We need the outboard side wall of a track housing, 100 a year, working in mud. Positions are y from its middle and z above ground. A 1,240 mm deck, its top at z 410, is welded to it. Three cross members bolt on at z 191, each with two M10 94 apart, centred at y 221, -50 and -264. The drive shaft's bearing housing sits at y -521, z 220, with a 43.7 mm pilot, 3 mm deep, and four M8 on a 60 square; the assembled shaft must slide in from the -y end. It pulls toward +y and up with about 6 kN at peak. Spanners must reach reducer bolts just under the deck at y -398 to -298, and tension nuts at y 131 to 148, z 136. A chain guard needs M6 threads at (-543, 341), (-571, 299), (-352, 315), (-380, 273), (-413, 379) and (-469, 296). Keep it 100 mm off the ground.

Access decides this wall as much as strength does. It is one flat 4 mm plate of S235, laser-cut, and welded along the deck.

The shaft's slot is 44 mm wide and open at the drive end. Its closed end faces the pull, so the pilot beds there: 6,000 N / (43.7 × 3 mm) = 46 MPa. Corners at the mouth are rounded to 7 mm, so the housing slides in without catching.

A 155 × 40 mm window under the deck opens the way to the reducer's bolts. A 60 mm notch rises from the lower edge to z 220 and gives a spanner room to swing on the tension nuts. Five slanted slots, 46 × 144, let mud out and take about 1 kg off, with 66 mm of plate left between them.

The guard's six holes are drilled to 8.7 mm for M6 clinch nuts, because 4 mm of plate gives a short thread. A 5 mm hole in the upper corner hangs the housing for coating.

CAD program (FreeCAD, mm):

```python
"""Outer wall, drawn lying flat: the brief's y runs along x here, its z along y, and the plate's thickness along z."""

import math
import FreeCAD as App
import Part
from FreeCAD import Vector

CLEAR = {3: 3.4, 4: 4.5, 5: 5.5, 6: 6.6, 8: 9, 10: 11, 12: 13.5}  # thread: clearance hole
CLINCH = {4: (5.4, 7.9, 2), 6: (8.7, 11, 4)}  # self-clinching nuts: hole, outside, height
WALL_T = 4
UNIT_L = 1240
DECK_Z = 410
WALL_END_Y, WALL_EDGE_Z, WALL_SKIRT_Z = 581, 166, 127
WALL_END = [(UNIT_L / 2, DECK_Z), (UNIT_L / 2, 345), (WALL_END_Y, 288), (WALL_END_Y, 158),
            (550, WALL_SKIRT_Z), (466, WALL_SKIRT_Z), (401, WALL_EDGE_Z)]
VENT_W, VENT_L, VENT_ANGLE, VENT_PITCH, VENT_Y, VENT_Z, VENTS = 46, 144, -45, 158, 70, 282, 5
NOTCH_Y, NOTCH_Z, NOTCH_W = 131, 190, 60  # lets a spanner in to the tension screw
WINDOW_Y, WINDOW_Z, WINDOW_L, WINDOW_H = -322, 383, 155, 40  # lets a spanner in to the reducer's bolts
SHAFT_SLOT_W, MOUTH_R, WINDOW_R = 44, 7, 5
HOOK_Y, HOOK_Z, HOOK_D = -597, 391, 5  # the housing hangs by this hole to be coated
CROSS_Y = (221, -50, -264)
CROSS_Z = 191
CROSS_BOLTS = 94
DRIVE_Y, DRIVE_Z = -521, 220
HOUSING_BOLTS = 60
REDUCER_H = 72
OUTPUT_Z = DECK_Z + REDUCER_H
GUARD_Y = -342
GUARD_W = 146
GUARD_ANGLE = math.degrees(math.atan2(DRIVE_Z - OUTPUT_Z, DRIVE_Y - GUARD_Y))
BRACKET_HOLE_X = 13
BRACKET_SCREWS = 50
BRACKETS = [(255, -1), (169, 1)]  # along the guard, and to which side
GUARD_BACK_AT = (125, 225)


def grid(a, b):
    """The corners of a rectangle of screws."""
    return [(i * a / 2, j * b / 2) for i in (-1, 1) for j in (-1, 1)]


def polar(radius, angle):
    return (radius * math.cos(math.radians(angle)), radius * math.sin(math.radians(angle)))


def on_guard(along, across):
    """y and z of a point given from the guard's upper end, along and across it."""
    (a, b), (c, d) = polar(along, GUARD_ANGLE), polar(across, GUARD_ANGLE + 90)
    return (GUARD_Y + a + c, OUTPUT_Z + b + d)


WALL_SCREWS = [(y + k * CROSS_BOLTS / 2, CROSS_Z) for y in CROSS_Y for k in (-1, 1)]
BEARING_SCREWS = [(DRIVE_Y + a, DRIVE_Z + b) for a, b in grid(HOUSING_BOLTS, HOUSING_BOLTS)]
GUARD_SCREWS = [on_guard(along + k * BRACKET_SCREWS / 2, hand * (GUARD_W / 2 + BRACKET_HOLE_X))
                for along, hand in BRACKETS for k in (-1, 1)]
GUARD_BACK_SCREWS = [on_guard(along, 0) for along in GUARD_BACK_AT]


def holes(spots, d):
    return [Part.makeCylinder(d / 2, WALL_T, Vector(x, y, 0)) for x, y in spots]


def outline(points):
    corners = [Vector(x, y, 0) for x, y in points]
    return Part.Face(Part.makePolygon(corners + corners[:1]))


def slot(x, y, centres, width, angle=0):
    """A slot through the plate, given by the distance between the centres of its ends."""
    a, r = centres / 2, width / 2
    wire = Part.Wire([
        Part.LineSegment(Vector(-a, -r, 0), Vector(a, -r, 0)).toShape(),
        Part.Arc(Vector(a, -r, 0), Vector(a + r, 0, 0), Vector(a, r, 0)).toShape(),
        Part.LineSegment(Vector(a, r, 0), Vector(-a, r, 0)).toShape(),
        Part.Arc(Vector(-a, r, 0), Vector(-a - r, 0, 0), Vector(-a, -r, 0)).toShape(),
    ])
    solid = Part.Face(wire).extrude(Vector(0, 0, WALL_T))
    solid.Placement = App.Placement(Vector(x, y, 0), App.Rotation(Vector(0, 0, 1), angle))
    return solid


def upright_edges(shape):
    """The edges that run through the plate's thickness."""
    return [e for e in shape.Edges if abs(e.CenterOfMass.z - WALL_T / 2) < 0.01]


def make_inner_wall():
    wall = outline([*WALL_END[::-1], *[(-y, z) for y, z in WALL_END]]).extrude(Vector(0, 0, WALL_T))
    wall = wall.cut([
        slot(NOTCH_Y, NOTCH_Z - NOTCH_W / 2, NOTCH_W, NOTCH_W, 90),
        slot(DRIVE_Y - SHAFT_SLOT_W, DRIVE_Z, 2 * SHAFT_SLOT_W, SHAFT_SLOT_W),
    ])
    edges = [(e, e.CenterOfMass) for e in upright_edges(wall)]
    notch = [e for e, c in edges if abs(c.x - NOTCH_Y) < NOTCH_W and c.y < WALL_EDGE_Z + 1]
    shaft_slot = [e for e, c in edges if c.x < 1 - WALL_END_Y and abs(c.y - DRIVE_Z) < SHAFT_SLOT_W]
    wall = wall.makeFillet(MOUTH_R, notch + shaft_slot)

    vents = [slot(VENT_Y + (i - (VENTS - 1) / 2) * VENT_PITCH, VENT_Z, VENT_L - VENT_W, VENT_W, VENT_ANGLE)
             for i in range(VENTS)]
    window = Part.makeBox(WINDOW_L, WINDOW_H, WALL_T,
                          Vector(WINDOW_Y - WINDOW_L / 2, WINDOW_Z - WINDOW_H / 2, 0))
    window = window.makeFillet(WINDOW_R, upright_edges(window))
    return wall.cut(vents + [window] + holes(WALL_SCREWS, CLEAR[10]) + holes(BEARING_SCREWS, CLEAR[8]))


wall = make_inner_wall()
wall = wall.cut(holes(GUARD_SCREWS + GUARD_BACK_SCREWS, CLINCH[6][0]) + holes([(HOOK_Y, HOOK_Z)], HOOK_D))

result = wall
Part.show(result)
```
